Door over the outlet in a debris hopper's rear wall. 100 a year.

Datum: middle of the outlet's lower edge, on the wall's outside.
- Outlet: 580 wide, 285 high, corners 20. A foam gasket 14 wide surrounds it, 7 thick and pressed to 4.5.
- Hinges: axis 317 up and 10 out. Two stainless leaves, 24 wide, 200 either side, lie on the flap's outside and reach 45 down from the axis.
- Levers: two stainless plates, inner faces 315 either side, from 97 to 293 up and from 10 out. They press the flap shut and swing it through 90°.

Wet grit, 1.8 kg/L, can stand 163 above the datum. No leaks, and nothing may stay wet and rust.

Wet grit at rest pushes with at most 1,800 × 9.81 × 0.58 × 0.163²/2, about 140 N, near the lower edge. Only the levers at the sides hold the flap there. Flat 1.5 mm sheet would bow some 24 mm across the 630 mm and let the gasket go, which is squeezed by only 2.5 mm.

So I fold the lower edge and both sides outward by 25 mm. The lower fold cuts the bow to about half a millimetre. The side folds' outer faces lie 315 mm from the middle, where the levers are welded on.

The top edge stays flat, so that the hinge leaves can lie on the sheet and pass over it. The flat face covers the gasket by 2 mm above and below and 8 mm at the sides.

304 sheet, 1.52 mm, laser-cut and folded, suits the wet grit and welds to leaves and levers. The folds stop short of each other at the corners, so water runs out.

The model, in build123d:

```python
"""Outlet flap. y points up and z out of the wall; the origin lies 555 below the brief's datum and 4.5 out, on the flap's inner face."""

import functools
from math import atan2, cos, degrees, dist, pi, radians, sin, tan
from build123d import *

THIN = 1.52
HEAVY = 7.94
UP = (0, 0, 1)
LUG_X = 339
OUTLET = (-290, 290, 555, 840, 20)
SHOULDER = 16


def polar(r, angle, centre=(0, 0)):
    return centre[0] + r * cos(radians(angle)), centre[1] + r * sin(radians(angle))


def turns(corners, closed):
    """Each corner with its heading in and its turn, left positive."""
    for k, here in enumerate(corners):
        before, after = corners[k - 1], corners[(k + 1) % len(corners)]
        come, go = (atan2(b[1] - a[1], b[0] - a[0]) for a, b in ((before, here), (here, after)))
        if not closed and k in (0, len(corners) - 1):
            come = go = come if k else go
        yield here, come, (go - come + pi) % (2 * pi) - pi


def inset(corners, by, closed=True):
    """A line of (u, v, radius) corners moved to its left; the radii keep their centres."""
    moved = []
    for (u, v, *r), come, turn in turns(corners, closed):
        place = polar(by / cos(turn / 2), degrees(come + turn / 2) + 90, (u, v))
        moved.append((*place, *(radius - by * (1 if turn > 0 else -1) for radius in r)))
    return moved


def outline(plane, corners):
    """Sketch of a polygon; a third number rounds its corner."""
    legs = []
    for (u, v, *r), come, turn in turns(corners, True):
        reach = r[0] * tan(abs(turn) / 2) if r else 0
        legs.append((polar(-reach, degrees(come), (u, v)), polar(reach, degrees(come + turn), (u, v)), come))
    edges = []
    for (start, end, come), (after, _, _) in zip(legs, legs[1:] + legs[:1]):
        if dist(start, end) > 1e-6:
            edges.append(Edge.make_tangent_arc(start, (cos(come), sin(come)), end))
        if dist(end, after) > 1e-6:
            edges.append(Edge.make_line(end, after))
    face = plane * Face(Wire(edges))
    return face if face.normal_at().dot(plane.z_dir) > 0 else -face


def strip(plane, corners, t, r=None):
    """Sketch of bent sheet, t thick to the left of the corners; r is the inside radius of corners that name none."""
    line = [c if len(c) > 2 or not turn else (*c, (r or t) + t * (turn > 0)) for c, _, turn in turns(corners, False)]
    return outline(plane, line + inset(line, t, False)[::-1])


def pad(plane, corners, depth, mode=Mode.ADD):
    """Extrudes a polygon from the plane."""
    extrude(outline(plane, corners), depth, mode=mode)


def tray(corners, t, high, skip=0):
    """A floor on z = 0 with its edges folded up, but for the first 'skip'; the corners run anticlockwise."""
    pad(Plane.XY, corners, t)
    for a, b in list(zip(corners, corners[1:] + corners[:1]))[skip:]:
        edge = Vector(*b) - Vector(*a)
        section = Plane(Vector(*a), x_dir=edge.cross(Vector(UP)), z_dir=-edge).offset(-1)
        extrude(strip(section, [(-1, 0), (2 * t, 0), (2 * t, high)], t), 2 - edge.length)


FLAP_HALF = LUG_X - SHOULDER - HEAVY


@functools.cache
def make_outlet_flap():
    with BuildPart() as flap:
        x, low, high = FLAP_HALF - 2 * THIN, OUTLET[2] - 16, OUTLET[3] + 16
        tray([(x, high), (-x, high), (-x, low), (x, low)], THIN, 25, skip=1)
    return flap.part


result = make_outlet_flap()
```
